- The shaft joins two moulded leg cranks, one on each side of a toy's gearbox, and carries an overload clutch between them.
- Datum: the middle of the gearbox, x 0.
- The cranks have blind hexagon bores, 2.91 mm across flats, with floors at x ±13.6 mm. They run in bearings centred near x ±10.3 mm.
- The clutch stack must be held between x −7.6 and +7.6 mm and pushes outward with 12 N. Its sleeve has the same hexagon bore.
- Retaining clips to DIN 6799, size 2.3, 0.6 mm thick, are in stock.
- The clutch slips at 0.08 N m. In mid-stroke either crank pin can then take 16 N at x ±17 mm, and more near the stroke's ends.
- 57 rpm, indoors, 100,000 a year.

Drawn hexagon bar, 3 mm across flats, fits the bores as it comes. It grips them with 0.09 mm of interference and carries the torque without a key or cross pin. Cut to 27.2 mm, it bottoms on both bore floors, so the cranks can't be pressed on too far. Chamfers of 0.5 mm lead it into the plastic.

Two grooves start 7.6 mm each side of the middle. They are 0.65 mm wide for a 0.6 mm clip and turned down to 2.3 mm. That is the weakest section. A 16 N pin load acts 6.7 mm outside the bearing and gives about 107 N mm, or less than 90 MPa in the groove, and 0.08 N m adds 33 MPa of shear. C45 carries both with a wide margin in mid-stroke. Near the stroke's ends the pin load grows: 80 N would bring the groove to about 450 MPa, and drawn C45 yields above 500 MPa. The clutch lets more than 80 N through only within about 12° of crank from each end, where the pin has 0.1 mm left to go.

The machining is parting off, chamfering and grooving, all on a bar lathe.

The part in CadQuery (millimetres):

```python
"""Clutch shaft. The leg cranks' shaft; its clips hold the leg clutch together. It is drawn along z, which is the brief's x; z = 0 is the middle of the gearbox."""

import math
import cadquery as cq

HEX = 3
CRANK_FLOOR = 13.6
CLUTCH_SHAFT_L = 2 * CRANK_FLOOR
SHAFT_CHAMFER = 0.5
CLIP_GROOVE = 2.3
GROOVE_W = 0.65
LEG_CLIP_X = 7.6


def turned(profile):
    """A body of revolution about z from a closed outline of (radius, height) points."""
    return (
        cq.Workplane("XZ")
        .polyline(profile)
        .close()
        .revolve(360, (0, 0, 0), (0, 1, 0))
        .rotate((0, 0, 0), (0, 0, 1), 37)
    )


def oblong(a, b):
    return [(a[0], b[0]), (a[1], b[0]), (a[1], b[1]), (a[0], b[1])]


length = CLUTCH_SHAFT_L
clip = LEG_CLIP_X

end, corner = length / 2, HEX / math.sqrt(3)
cuts = [
    [(corner - SHAFT_CHAMFER, end), (corner + 0.1, end - SHAFT_CHAMFER - 0.1), (corner + 0.1, end)],
    oblong((CLIP_GROOVE / 2, HEX), (clip, clip + GROOVE_W)),
]

shaft = cq.Workplane("XY").polygon(6, 2 * corner).extrude(end, both=True)
for cut in cuts:
    ring = turned(cut)
    shaft = shaft.cut(ring).cut(ring.mirror("XY"))

result = shaft
```
